This half of a robot's hip joins a thigh below to two cheeks above. Datum: hip pitch axis, with x up, y rearward and z to the right from the seam. Sizes in mm.

- Thigh: ±17.5 wide, top radius 15.7. Its horn drives this half: outer face z 21.5, four 3.42 holes, 3.5 deep, on a 14 circle at 45°.
- Left half: screws come from it at x 20.2, y ±12, through 3.7 sockets 1 deep.
- Cheeks: seats at y ±22, 2 mm screws at x 33.8, z 7.6, sockets 4.12 wide and 1.4 deep. Their feet are at x 29.55.
- Between the cheeks the body dips to x 27 as the leg swings.
- Three 1.4 wires come down at the rear seam and need clamping near x 31. They end in a plug, 11.6 along y and 5.2 along x, centred at x 21.5, y 0. It reaches from the left half into this one to z 8.5, and its wires turn at z 14.
- The other leg's centre is 59 away.
- Torque: 1.9 N m about either axis.
- 20,000 a year.

Two torques cross here at right angles, in a piece that is mostly openings, so I choose PC-ABS over plain ABS. Two slides form the lugs that face front and rear.

Below, the cheek starts at z 18.3 and the fork's floor is at x 16.8, which clears the thigh by 0.8 and 1.1 mm. Four pegs press into the horn. The cheek ends within z 27, so two hips side by side don't touch.

Above, a lug about 4 mm thick stands at the front and another at the rear, each rooted in ribs. The driven cheek's torque arrives at this lug and its partner on the left half, 15.2 mm apart, as 125 N each. A hollow 4.2 mm dowel takes that at 11 MPa, so the screw only clamps.

The top is open between the lugs for the body. Spigots locate the seam, and its two screws sit just above the fork to hold it shut. A small jaw beside the rear lug forms half of a 1.3 mm slit that grips the wires.

The model, in build123d:

```python
"""Hip link right half."""

import math
from bisect import bisect
from functools import cache
from itertools import accumulate
from build123d import *

HIP_ROLL_Z = 230
HIP_Z = 182.5
WALL = 2
DRAFT = 1
FINE_DRAFT = 0.6  # ribs, bosses and bores
FORK = 18.3  # inner face of a cheek
CHEEK = 25.5  # outer face of a cheek
BEYOND = 70  # past every shell, from its seam
PILOT, CLEAR, HEAD_HOLE = 1.6, 2.3, 4.3
GRIP = 6.4  # of a thread in its boss
BOSS_D, WELL_D, SPIGOT_D, SPIGOT_H = 4.2, 6.6, 3.5, 1
FLOOR = 1.6  # under a screw's head
LUG_IN, LUG_TOP, LUG_Y, LUG_HALF = 18, 22, 7.6, 3.4  # lugs that a loose cheek is screwed to
DOWEL_D, DOWEL_H = 4.2, 1.4  # hollow, round those screws; they take the cheek's torque
TIGHT = 0.08  # interference of pegs, dowels and idlers
HORN_OUT = 21.5
IDLER_D, IDLER_TOP, IDLER_SHANK, IDLER_END = 9.6, 19.6, 6, 22.5
PEG_CIRCLE, PEG_D = 14, 3.5
POST_W, POST_L = 4, 6  # under a peg, across and along its circle
LEAD_SLOT = 2.5  # half the width of a cable way
WIRE = 1.4
CLIP, JAW, CLIP_R = WIRE - 0.1, 1.4, 16  # slit that grips three wires, its jaws, and their distance from a joint's axis
HIP_CONNECTOR = (11.6, 5.2, 10, 5)  # Amass MR30: width, thickness, length of each half, and of the plug's nose
HIP_CONNECTOR_X = 21.5
HIP_JAW, HIP_BARB, HIP_RAMP = 0.9, 0.3, 15  # jaws that it snaps into: thickness, barb, and degrees of their lead-in
HIP_TOP = 29.5
HIP_ROWS = [(-17.5, -17.5, 17.5, 26.8, 3.4), (2, -17.6, 17.6, 26.8, 3.4), (10, -18.6, 18.6, 26, 4), (17, -21, 21, 25, 4.6), (22, -23.5, 23.5, 21.3, 5), (27, -25.3, 25.3, 17, 5), (HIP_TOP + 2, -25.8, 25.8, 14, 5)]
HIP_ARCH_TOP = 16.8
HIP_LEDGE = [(10.5, 28, 0), (14.5, 24, 0), (40, 22, 0), (40, 28, 0)]  # step over each cheek
HIP_SCREWS = [(20.2, -12), (20.2, 12)]
TONGUE_SCREW = -13.7


def slope(degrees):
    return math.tan(math.radians(degrees))


def outline(corners, grow=0.0, z=0.0):
    """A closed line round corners (x, y, radius), moved outward by grow."""
    points = [Vector(x, y, z) for x, y, _ in corners]
    hand = math.copysign(1, sum(a.cross(b).Z for a, b in zip(points, points[1:] + points[:1])))
    stations = []
    for k, (point, (_, _, radius)) in enumerate(zip(points, corners)):
        before, after = (point - points[k - 1]).normalized(), (points[(k + 1) % len(points)] - point).normalized()
        turn = math.atan2(before.cross(after).Z, before.dot(after))
        outward = Vector((before + after).Y, -(before + after).X).normalized() * hand
        point += outward * (grow / math.cos(turn / 2))
        radius = radius and max(radius + grow * math.copysign(1, turn * hand), 0.2)
        run = radius * math.tan(abs(turn) / 2)
        stations.append((point - before * run, point + (after - before).normalized() * (radius / math.cos(turn / 2) - radius), point + after * run))
    edges = []
    for (start, middle, end), following in zip(stations, stations[1:] + stations[:1]):
        if start != end:
            edges.append(Edge.make_three_point_arc(start, middle, end))
        edges.append(Edge.make_line(end, following[0]))
    return Wire(edges)


def rectangle(x0, x1, y0, y1, radius=0.0):
    return [(x0, y0, radius), (x1, y0, radius), (x1, y1, radius), (x0, y1, radius)]


def prism(corners, z0, z1, grow=0.0, draft=DRAFT, edge=0.0):
    """That outline at z0, drawn to z1 and narrowing by the draft (a negative one widens); edge rounds its rim at z1."""
    solid = Solid.make_loft([outline(corners, grow, z0), outline(corners, grow - abs(z1 - z0) * slope(draft), z1)], ruled=True)
    return solid.fillet(edge, solid.edges().filter_by_position(Axis.Z, z1 - 0.001, z1 + 0.001)) if edge else solid


def turned(profile, angle=360):
    """A profile (radius, z) or (radius, z, rounding) revolved about Z."""
    return Solid.revolve(Face(Plane.XZ * outline([(*p, 0)[:3] for p in profile])), angle, Axis.Z)


def pin(x, y, z0, z1, d, draft=FINE_DRAFT):
    """A round boss or bore: d across at z0, and wider by the draft toward z1."""
    return Pos(x, y) * turned([(0, z0), (d / 2, z0), (d / 2 + abs(z1 - z0) * slope(draft), z1), (0, z1)])


def section(x, y0, y1, high, n, ridge, base, lean):
    """The outline across X at x: y0 to y1 wide at its base and high at the ridge; its flanks lean in by the draft."""
    lean, fine = min(lean * high, 0.3 * (y1 - y0)), []
    for k in range(401):
        across, rise = math.cos(k * math.pi / 400), math.sin(k * math.pi / 400) ** (2 / n) if 0 < k < 400 else 0
        half = (y1 - ridge if across > 0 else ridge - y0) - lean * rise
        fine.append(Vector(x, ridge + half * math.copysign(abs(across) ** (2 / n), across), base + high * rise))
    run = [0, *accumulate((b - a).length for a, b in zip(fine, fine[1:]))]
    spots = [(bisect(run, s := run[-1] * k / 14) - 1, s) for k in range(1, 14)]
    points = [fine[0], *(fine[i] + (fine[i + 1] - fine[i]) * ((s - run[i]) / (run[i + 1] - run[i])) for i, s in spots), fine[-1]]
    ways = [Vector(0, -lean, way * high).normalized() * (run[-1] / 14) for way in (1, -1)]
    return Wire([Edge.make_spline(points, ways, parameters=list(range(15)), scale=False), Edge.make_line(points[-1], points[0])])


def rounded(row, depth, how):
    """Rows that close an end over depth: a "dome", or a barrel about "y" or "z"."""
    x, y0, y1, high, n, ridge = row
    rows = []
    for f in (0.12, 0.2, 0.3, 0.4, 0.5, 0.6, 0.7, 0.8, 0.87, 0.93, 0.97, 0.99, 1):
        full = (1 - (1 - f * f) ** (n / 2)) ** (1 / n)
        fy, fz = {"dome": (f, f), "y": (full, f), "z": (f, full)}[how]
        rows.append((x + depth * (1 - math.sqrt(1 - f * f)), ridge + (y0 - ridge) * fy, ridge + (y1 - ridge) * fy, high * fz, n, ridge))
    return rows


def even(rows, step):
    """Rows at even steps, on curves that pass through the given ones and never overshoot them."""
    steps = [math.hypot(b[0] - a[0], max(abs(v - u) for u, v in zip(a[1:4], b[1:4]))) for a, b in zip(rows, rows[1:])]
    rates = [[(v - u) / h for u, v in zip(a, b)] for a, b, h in zip(rows, rows[1:], steps)]
    slopes = [rates[0], *([2 * p * q / (p + q) if p * q > 0 else 0 for p, q in zip(a, b)] for a, b in zip(rates, rates[1:])), rates[-1]]
    out, count = [], max(round(sum(steps) / step), 12)
    for i in range(count):
        s, k = i * sum(steps) / (count - 1), 0
        while k < len(steps) - 1 and s > steps[k]:
            s, k = s - steps[k], k + 1
        t, h = s / steps[k], steps[k]
        out.append([(1 + 2 * t) * (1 - t) ** 2 * a + t * (1 - t) ** 2 * h * p + t * t * (3 - 2 * t) * b + t * t * (t - 1) * h * q for a, b, p, q in zip(rows[k], rows[k + 1], slopes[k], slopes[k + 1])])
    return out


def body(rows, inset=0.0, start=None, end=None, base=0.0, step=4.5):
    """A smooth half body along X over z = base. start, end: (depth, how) closes that end. step: between its sections.
    With inset: the room inside a wall of that thickness, which runs 1 past the seam and past an open end."""
    rows = [(*r[:5], r[5] if len(r) > 5 else (r[1] + r[2]) / 2) for r in rows]
    near = lambda rows: [(rows[max(k - 1, 0)], rows[min(k + 1, len(rows) - 1)]) for k in range(len(rows))]
    steep = lambda a, b, i: math.hypot(1, (b[i] - a[i]) / (b[0] - a[0]))
    past = 1 if inset else 0
    rows = [(r[0], r[1] + inset * steep(a, b, 1), r[2] - inset * steep(a, b, 2), r[3] - inset * steep(a, b, 3) + past, *r[4:]) for r, (a, b) in zip(rows, near(rows))]
    for way, how in ((1, start), (-1, end)):
        first, *rest = rows[::way]
        first = (first[0] + way * (inset if how else -past), *first[1:])
        rows = ((rounded(first, way * (how[0] - inset), how[1]) if how else [first]) + rest)[::way]
    rows = even(rows, step)
    return Solid.make_loft([section(*r, base - past, slope(1.5) * min(max(steep(a, b, 1), steep(a, b, 2)), 4)) for r, (a, b) in zip(rows, near(rows))])


def between(x0, x1, inset):
    """Closes a body with flat, drafted ends."""
    return prism(rectangle(x0, x1, -500, 500), -2, BEYOND, -inset)


def fork_slot(x0, x1, corner, grow=0.0):
    """The gap of a fork, right through along Y. Its floor is at x0, with round corners; it is open past x1."""
    lean = math.copysign(slope(DRAFT) * (FORK + 3), x0 - x1)
    return Solid.extrude(Face(Plane.XZ * outline([(x0 + lean, -3, 0), (x0, FORK, corner), (x1, FORK, 0), (x1, -3, 0)], grow, -BEYOND)), (0, -2 * BEYOND, 0))


@cache
def hip_skin(inset=0.0):
    ledge = Solid.extrude(Face(Plane.XZ * outline(HIP_LEDGE, inset, -BEYOND)), (0, -2 * BEYOND, 0))
    return (body(HIP_ROWS, inset, (17.5, "z"), step=4.75) & between(-BEYOND, HIP_TOP, inset)) - ledge


def hip_slot(grow=0.0):
    return fork_slot(HIP_ARCH_TOP, -30, 6, grow)


def ring_of_pegs():
    return [(PEG_CIRCLE / 2 * math.cos(a), PEG_CIRCLE / 2 * math.sin(a)) for a in (math.radians(45 + 90 * k) for k in range(4))]


def peg(x, y, tip, root, d=PEG_D):
    """Fits a hole in a horn, and so has no draft."""
    r = d / 2
    return Pos(x, y) * turned([(0, tip), (r - 0.3, tip), (r, tip + 0.3), (r, root), (0, root)])


def cheek_mount(driven, x=0.0):
    """Inside a cheek: four pegs on oblong posts, which bear the servo's stall torque, or the boss that holds an idler."""
    if not driven:
        bore = (IDLER_SHANK - TIGHT) / 2
        return [Pos(x, 0) * turned([(bore + 0.3, IDLER_TOP), (IDLER_D / 2, IDLER_TOP), (IDLER_D / 2 + 0.2, CHEEK + 6), (0, CHEEK + 6), (0, IDLER_END + 0.2), (bore, IDLER_END + 0.2), (bore, IDLER_TOP + 0.3)])]
    post = prism(rectangle(-POST_W / 2, POST_W / 2, -POST_L / 2, POST_L / 2, 1.9), HORN_OUT, CHEEK + 6, draft=-FINE_DRAFT)
    return [Pos(x + u, v) * Rot(0, 0, math.degrees(math.atan2(v, u))) * post.fuse(peg(0, 0, FORK + 0.05, HORN_OUT + 1)) for u, v in ring_of_pegs()]


def rib(x0, x1, y0, y1, low):
    """Stands on the inside of a shell and reaches down to low."""
    return prism(rectangle(x0, x1, y0, y1), low, 45, draft=-FINE_DRAFT)


def counterbore(x, y, low, seat, top=BEYOND):
    r = HEAD_HOLE / 2
    return Pos(x, y) * turned([(0, low), (CLEAR / 2, low), (CLEAR / 2, seat), (r, seat), (r + (top - seat) * slope(FINE_DRAFT), top), (0, top)])


def posts(spots, wells, low=-2.0):
    """Bosses that take a screw's thread, or wider wells that take its head."""
    return [pin(x, y, low, BEYOND, WELL_D if wells else BOSS_D) for x, y in spots]


def well_holes(spots, low=0.0):
    """A socket for the other half's spigot, and the counterbore over it."""
    return [pin(x, y, low - 1, low + SPIGOT_H + 0.05, SPIGOT_D + 0.2, 0).fuse(counterbore(x, y, low, low + SPIGOT_H + FLOOR)) for x, y in spots]


def spigots(spots, low=0.0):
    r, tip = SPIGOT_D / 2, low - SPIGOT_H
    return [Pos(x, y) * turned([(0, tip), (r - 0.3, tip), (r, tip + 0.3), (r, low + 0.5), (0, low + 0.5)]) for x, y in spots]


def pilots(spots, room, low=-SPIGOT_H):
    """Pilot holes, at size in the middle of the grip: 0.6 past the screw's tip, and on to near the wall where a pin can reach so far."""
    ceilings = [max(p.Z for p, _ in room.find_intersection_points(Axis((x, y, 0), (0, 0, 1)))) for x, y in spots]
    ends = [round(min(max(top - 0.8, low + GRIP + 0.6), low + 10 * PILOT), 1) for top in ceilings]
    return [pin(x, y, end, low - 0.5, PILOT - 2 * (end - low - GRIP / 2) * slope(FINE_DRAFT)) for (x, y), end in zip(spots, ends)]


def screwed_half(skin, spots, wells, inside=(), holes=()):
    """A half shell with what stands inside it and its holes. wells: the screws enter on this side."""
    with BuildPart() as half:
        add(skin())
        add(skin(WALL).cut(*posts(spots, wells), *inside), mode=Mode.SUBTRACT)
        if wells:
            add(well_holes(spots), mode=Mode.SUBTRACT)
        else:
            add(spigots(spots))
            add(pilots(spots, skin(WALL)), mode=Mode.SUBTRACT)
        add(holes, mode=Mode.SUBTRACT)
    return half.part


def dowel(mouth, way):
    """Stands round a screw on the face at mouth, and is pressed into the piece that is screwed there."""
    r = DOWEL_D / 2
    return Plane(mouth, z_dir=way) * turned([(0, -0.5), (r, -0.5), (r, DOWEL_H - 0.3), (r - 0.3, DOWEL_H - 0.05), (0, DOWEL_H - 0.05)])


def rod(start, way, length, d):
    return Solid.make_cylinder(d / 2, length, Plane(start, z_dir=way))


HIP_LUG_X = HIP_ROLL_Z - HIP_Z + TONGUE_SCREW


def hip_opening():
    """Where the robot's body dips between the two upper cheeks."""
    return prism(rectangle(HIP_TOP - 3, 50, -FORK, FORK), -2, 30, draft=-FINE_DRAFT)


def hip_lead_ways(grow=0.0):
    return [prism(rectangle(HIP_TOP - 5.5, HIP_LUG_X + 5, s * (FORK - 1), s * (LUG_TOP + 0.4)), -2, LUG_Y - LUG_HALF - 0.6 + grow) for s in (1, -1)]


def hip_connector_jaws():
    """Stand on the web of the left half; the leg's socket snaps in between them, and their barbs close over its round corners."""
    wide, thick, *_ = HIP_CONNECTOR
    y, top = wide / 2 + 0.15, HIP_CONNECTOR_X + thick / 2 - 0.5
    root, crest, flare = HIP_ARCH_TOP + 1.5, top + 0.3, 0.1
    tip = crest + (HIP_BARB + flare) / slope(HIP_RAMP)
    jaw = [(root, y), (top, y), (top, y - HIP_BARB), (crest, y - HIP_BARB), (tip, y + flare), (tip, y + HIP_JAW), (root, y + HIP_JAW)]
    return [prism([(u, s * v, 0) for u, v in jaw], -2, 45, draft=-FINE_DRAFT) for s in (1, -1)]


wells = False

web = [rib(HIP_ARCH_TOP + 0.8, HIP_ARCH_TOP + 2, s * (LEAD_SLOT + 1), s * 30, -2) for s in (1, -1)]
roots = [rib(HIP_TOP - 4.5, HIP_TOP, s * (FORK + 0.2), s * 30, -2) for s in (1, -1)]  # tie the lugs to the wall
clip = [rib(HIP_ARCH_TOP + 0.8, HIP_ARCH_TOP + 2, s * (CLIP / 2 + 0.03), s * (LEAD_SLOT + 2), 14.5) for s in (1, -1)] + hip_connector_jaws() if wells else []
with BuildPart() as half:
    add(screwed_half(hip_skin, HIP_SCREWS, wells, [*cheek_mount(not wells), *web, *roots, *clip], [hip_slot(), hip_opening()]))
    add([prism(rectangle(HIP_TOP - 2.5, HIP_LUG_X + LUG_HALF + 0.3, s * (LUG_IN - 0.07), s * (LUG_TOP + 0.07)), 0.5, LUG_Y + LUG_HALF, draft=FINE_DRAFT) for s in (1, -1)])
    add([dowel((HIP_LUG_X, s * LUG_TOP, LUG_Y), (0, s, 0)) for s in (1, -1)])
    add([*hip_lead_ways(), *[rod((HIP_LUG_X, s * (LUG_IN - 0.5), LUG_Y), (0, s, 0), 7, PILOT) for s in (1, -1)]], mode=Mode.SUBTRACT)
    jaw = HIP_ROLL_Z - HIP_Z - CLIP_R
    add(prism(rectangle(jaw - JAW / 2, jaw + JAW / 2, LUG_IN + 0.1, LUG_TOP - 0.1, 0.4), CLIP / 2, LUG_Y - LUG_HALF, draft=-FINE_DRAFT))

result = half.part
```
